- A lid that hides a fastening screw in the side of an outdoor equipment box. It opens by fingernail, stays where it is put and holds itself shut.
- Datum: the axis of a 3 mm hinge pin, 5 mm behind the box's outer face.
- Opening to cover: 72 mm wide, from 17 to 95 mm above the pin, upper corners of 8 mm. The lid must lie flush; a ledge supports it 3 mm behind the outer face. In the middle of the ledge's top a recess 20 mm wide and 6 mm deep, from 80 to 94 mm above the pin, leaves room for a nail behind the lid.
- Near the pin only 58 mm are free between two cheeks, which reach 17 mm up.
- A magnet of 6 x 2 mm sits in the ledge 87 mm above the pin and 20 mm to one side, and pulls a like magnet in the lid with 6 N.
- A soft washer, 9 mm across and 2 mm thick, goes on the pin at one end.
- Travel: 105 degrees outward and down.
- Sun, rain, paint. 240 a year.

The lid is a plate 70 mm wide and 3 mm thick, which leaves 1 mm of seam at each side. Below it a narrower tongue, 56 mm wide, passes between the cheeks to a barrel of 9.6 mm round the pin. It is printed in ASA with the outer face down on the bed, so the face that is seen and painted comes out flat, all but the bevel above the hinge. That hangs up to 1.2 mm over the bed; like the barrel it needs supports, and it is sanded before it is painted.

The barrel is 56.4 mm long in a gap of 58. The 2 mm washer at one end pushes the barrel against the cheek at the other, so 1.6 mm are left for the washer and it is squeezed by 0.4 mm. That friction only has to hold some 24 g at about 40 mm, or under 10 N mm.

The magnet sits in a blind hole from behind, under 1 mm of skin, so nothing shows outside. A nail in the notch at the top edge opens the lid with about 6 N.

The model, in FreeCAD:

```python
"""Hatch. x runs along the pin from the lid's middle, y up, z outward; z = 0 is the box's outer face, and the pin's axis lies at y = 7, z = -5."""

import FreeCAD as App
import Part
from FreeCAD import Vector

WALL = 3
GAP = 1
HATCH_W = 72
HATCH_H = 102
HATCH_PIN = (7, -5)


def block(x0, x1, y0, y1, z0, z1, r=0):
    """Feature: a block between limits, its upright edges rounded by r."""
    box = Part.makeBox(x1 - x0, y1 - y0, z1 - z0, Vector(x0, y0, z0))
    if r:
        box = box.makeFillet(r, [e for e in box.Edges if e.BoundBox.ZLength > (z1 - z0) / 2])
    return box


def pin_cylinder(d, x0, x1):
    """Feature: a cylinder from x0 to x1 on the pin's axis."""
    return Part.makeCylinder(d / 2, x1 - x0, Vector(x0, *HATCH_PIN), Vector(1, 0, 0))


HATCH_HALF, TONGUE_HALF = HATCH_W / 2 - GAP, HATCH_W / 2 - 8
MAGNET_D, MAGNET_T, MAGNET_AT = 6, 2, (20, HATCH_H - 8)


def hatch_facet():
    """Feature: the bevel that runs across hatch and cheeks above the hinge."""
    corners = [Vector(-HATCH_HALF, y, z) for y, z in [(24, 0), (14, -1.2), (12.8, 0)]]
    outline = Part.makePolygon([*corners, corners[0]])
    return Part.Face(outline).extrude(Vector(2 * HATCH_HALF, 0, 0))


lid = block(-HATCH_HALF, HATCH_HALF, 25, HATCH_H - GAP, -WALL, 0)
top_corners = [
    e for e in lid.Edges
    if e.BoundBox.ZLength > WALL / 2 and abs(e.CenterOfMass.y - (HATCH_H - GAP)) < 0.01
]
lid = lid.makeFillet(7, top_corners)
tongue = block(-TONGUE_HALF, TONGUE_HALF, HATCH_PIN[0], 25, HATCH_PIN[1], 0)
barrel = pin_cylinder(9.6, -TONGUE_HALF - 0.8, TONGUE_HALF - 0.4)
hatch = lid.fuse(tongue).fuse(barrel).removeSplitter()

hatch = hatch.cut(block(-10, 10, HATCH_H - 6, HATCH_H + 6, -WALL, 0, 4))
hatch = hatch.cut(hatch_facet())
hatch = hatch.cut(Part.makeCylinder((MAGNET_D + 0.2) / 2, MAGNET_T, Vector(*MAGNET_AT, -WALL)))
hatch = hatch.cut(pin_cylinder(3.3, -HATCH_W, HATCH_W))
hatch = hatch.cut(pin_cylinder(11, TONGUE_HALF - 0.4, HATCH_W))  # squeezes the friction washer that keeps it where it is put

result = hatch.removeSplitter()
Part.show(result)
```
